For the end of a robot thumb we want a soft, grippy fingertip that can be changed in a minute.

Datum: the thumb's last joint axis; z toward the tip, y toward the nail side. The tip's metal core is a flat tongue 15 mm wide and 8.4 mm thick, centred, with rounded corners of 3.5 mm, ending at z = 23. On its left flank, x = −7.5, there is an M2 thread at y = 1.5, z = 18. The screw has a pan head, 4 mm across and 1.6 mm high, and clamps a steel bush, 2.8 mm across and 0.8 mm long.

The link below ends in a round of 7.5 mm radius about the joint. At 90 degrees of bend its pad's face runs from (y −6.4, z 7.6) to (−9.6, 12.8); keep clear. The whole thumb tip may reach z = 32.

It presses on objects with 10 N. Twenty a year, plus spares.

A fingertip should give way round an object, so this is a thick cap of silicone, pressed between two mould halves round a core with the tongue's shape. At its fullest it has 5.8 mm of rubber on the palm side, and 6 mm beyond the tongue's end, at z = 29.

The pocket fits the tongue without play, so the cap can't twist, and one screw from the left is enough to keep it on. The side wall is sunk to 0.8 mm there, so the screw clamps the steel bush while the rubber buttons round it, and the head's top lies about 0.5 mm below the surface.

The cap starts at z = 8.2, 0.7 mm clear of the link's round end. Its palm side begins at y = −6.3 and swells to −10, which stays just clear of the neighbour's pad at full bend. An arch hollows the lower palm-side edge up to z = 10.4.

The mould's parting leaves a ridge 0.15 mm high along the middle.

CAD program (FreeCAD, mm):

```python
"""Thumb tip cap."""

import math
import FreeCAD as App
import Part
from FreeCAD import Vector

X, Y, Z = Vector(1, 0, 0), Vector(0, 1, 0), Vector(0, 0, 1)
CORE, CORE_END, TIP_SCREW = 7.5, 23, 18
CORE_DEEP = 4.2
EAR_SEAT = 0.8
BUSH_D = 2.8
TIP_SCREW_Y = 1.5
MOULD_SEAM = (0.5, 0.15)
TIP_ARCH = (10.4, 11)
THUMB_TIP = [(8.2, 10.4, -6.3, 9.5, 2.5), (13, 10.6, -9.2, 10, 3.5), (18, 10.4, -10, 10.3, 4.5), (22.5, 9.7, -8.4, 10.3, 5), (25.8, 8.4, -5.8, 9.7, 5), (28.1, 6, -2.4, 8, 4.2), (29, 2.8, 1, 5.2, 1.8)]


def oblong(z, half, front, back, radius):
    """A level rectangular wire with rounded corners."""
    runs = []
    for x, y, sx, sy in [(-half, front, 1, 1), (half, front, -1, 1), (half, back, -1, -1), (-half, back, 1, -1)]:
        centre = Vector(x + sx * radius, y + sy * radius, z)
        beside = centre - X * (sx * radius)
        below = centre - Y * (sy * radius)
        middle = centre - Vector(sx, sy, 0) * (radius * math.sqrt(0.5))
        runs.append([beside, middle, below] if sx == sy else [below, middle, beside])
    edges = []
    for k, run in enumerate(runs):
        edges.append(Part.LineSegment(runs[k - 1][-1], run[0]).toShape())
        edges.append(Part.Arc(*run).toShape())
    return Part.Wire(edges)


def loft(rows):
    return Part.makeLoft([oblong(*row) for row in rows], True, False, False, 8)


def arch(shape, back):
    """Hollows a pad's lower edge on the palm side."""
    crown, radius = shape
    return Part.makeCylinder(radius, 8, Vector(0, back, crown - radius), -Y)


def tip_room():
    room = Part.makeBox(2 * CORE, 2 * CORE_DEEP, CORE_END + 20, Vector(-CORE, -CORE_DEEP, -20))
    ends = [e for e in room.Edges if e.BoundBox.ZMin > CORE_END - 0.01 and e.BoundBox.XLength > CORE]
    return room.makeFillet(3.5, ends)


rows = THUMB_TIP

wide, high = MOULD_SEAM
seam = loft([(z, half, front - high, back + high, r) for z, half, front, back, r in rows])
seam = seam.common(Part.makeBox(wide, 40, 50, Vector(-wide / 2, -20, 0)))

cap = loft(rows).fuse(seam).removeSplitter()
cap = cap.cut(tip_room())
cap = cap.cut(arch(TIP_ARCH, -CORE_DEEP))
cap = cap.cut(Part.makeCylinder(BUSH_D / 2, 20, Vector(0, TIP_SCREW_Y, TIP_SCREW), -X))
cap = cap.cut(Part.makeCylinder(4 / 2, 10, Vector(-CORE - EAR_SEAT, TIP_SCREW_Y, TIP_SCREW), -X))

result = cap
Part.show(result)
```
